Job: to hold a servo's ear at a fixed distance from the plate behind the servo, in a small camera robot.

- Ear: glass-filled nylon, 2.5 mm thick, hole 4.4 mm, with a 2.5 mm slit from the hole to the ear's end. The end is 2.5 mm from the hole's centre, the servo's body 4.55 mm on the other side.
- A 1.5 mm metal plate with a 3.4 mm hole lies on the ear's far side.
- The servo reaches 26.7 mm behind the ear. There the second plate, 1.5 mm with a 3.4 mm hole, must just clear it.
- A blocked servo twists with 0.85 N m, shared by four supports 25 mm from its middle. The ear must not shift or be crushed.
- 120 a year, black.

The slit ear is the weak neighbour. An M3 screw at 0.4 N m pulls about 670 N. A plain 6 mm post would touch some 11 mm² of nylon, over 60 MPa. An 8 mm collar, 2 mm thick, gives about 25 mm² and 27 MPa, and still clears the servo's body by 0.55 mm.

A 4.2 mm spigot centres the ear and takes its 8.4 N of side load. It is 2 mm long in a 2.5 mm ear, so the screw clamps the ear and not the spigot.

From collar face to foot is 27 mm, which leaves 0.3 mm behind the servo. Both ends are tapped M3, 8.5 mm deep in 11 mm drillings, with 7 mm left solid between.

It is turned from 6061-T6 bar: shank, collar and one thread first, then spigot, seat and the other thread in a second chucking. That keeps the seat square to the spigot.

The model, in CadQuery:

```python
"""Servo pillar. The collar gives the slit ear 25 mm2 to bear on: 27 MPa at the ear screw's 0.4 N m. The spigot takes the servo's torque."""

import cadquery as cq

M3 = 3
POST_D = 6
POST_THREAD = 8.5
POST_DRILL = 11
POST_EDGE = 0.3
PILLAR_L = 27
SEAT_D, SEAT_L, SEAT_EDGE = 8, 2, 0.1  # collar under the servo's ear
SPIGOT_D, SPIGOT_L = 4.2, 2  # centres the ear


def tapped_ends(post):
    """The two M3 holes of a post, each with its tapping drill."""
    for end in (">Z", "<Z"):
        post = post.faces(end).workplane().cboreHole(2.5, M3, POST_THREAD, POST_DRILL)
    return post


seat = (
    cq.Workplane("XY", origin=(0, 0, PILLAR_L - SEAT_L))
    .circle(SEAT_D / 2)
    .extrude(SEAT_L)
    .edges("%CIRCLE")
    .chamfer(SEAT_EDGE)
)
spigot = cq.Workplane("XY").circle(SPIGOT_D / 2).extrude(PILLAR_L + SPIGOT_L)
pillar = (
    cq.Workplane("XY")
    .circle(POST_D / 2)
    .extrude(PILLAR_L)
    .union(seat)
    .union(spigot)
    .faces("<Z or >Z")
    .edges()
    .chamfer(POST_EDGE)
)

result = tapped_ends(pillar)
```
